Two spacers carry the knife column of a slicing grill on its feed sled, which slides under a closed deck. Each stands between the sled's top and the column's sole, 49 mm above it, and reaches up through a long slot in the deck. Measured from the spacer's centre, the slot's edges are 11 mm to the left and 12 mm to the right, and the sled travels 245 mm along the slot. Two M8 screws, 15 mm in front of and behind the centre, pass from sole to sled. The spacers' centres are 88 mm apart along the slot, and cables need 42 mm between them. When the feed stalls, each spacer takes 6 kN of push or pull, besides about 40 N m sideways. Fat and water can drip in. That makes 600 pieces a year.

The slot is 23 mm wide and must be passed without touching, so I make the block 16 mm thick, with 3 mm of air on one side and 4 mm on the other. Along the slot it is 44 mm long, which leaves 44 mm between the pair for the cables.

Two 9 mm holes run right through for the M8 screws. They take the pull, so the block only sees pressure, as long as they are tight. At about 12 kN each they clamp it with 24 kN, and a push brings that to 30,000 N / 577 mm² = 52 MPa. The sideways 40 N m adds about 22 MPa, 74 MPa in all. Under a pull, 18,000 N / 577 mm² = 31 MPa of pressure is left, more than the 22 MPa, so the joint stays shut. Even the 74 MPa is little for aluminium 6061-T6, which yields at about 240 MPa and saves weight on a moving axis.

The piece is sawn from flat bar, milled top and bottom, and drilled in a jig. The 49 mm height sets how upright the column stands, so the pair should match: 0.1 mm between them leans it by 1.1 mm per metre, and 0.1 mm out of parallel across the 16 mm leans it by 6 mm per metre. A saw cut is not that true, so each pair is milled to height together, top and bottom parallel within 0.02 mm. Anodising protects it from the wash water.

CAD program (OpenSCAD, mm):

```openscad
// Riser.

$fn = 96;

CLEAR_8 = 9;  // ISO 273 medium
BAR_TOP = 85;
FEED_RAIL_TOP = 28;  // size 15
SLED_Z = BAR_TOP + FEED_RAIL_TOP;
SLED_T = 10;
COLUMN_Z = 160;
SOLE_Z = 12;
RISER_T = 16;
RISER_L = 44;
RISER_H = COLUMN_Z + SOLE_Z - SLED_Z - SLED_T;
RISER_SCREWS = [-15, 15];
eps = 0.01;

module riser() {
    difference() {
        translate([-RISER_T / 2, -RISER_L / 2, -RISER_H])
            cube([RISER_T, RISER_L, RISER_H]);
        for (y = RISER_SCREWS)
            translate([0, y, -RISER_H - eps])
                cylinder(d = CLEAR_8, h = RISER_H + 2 * eps);
    }
}

riser();
```
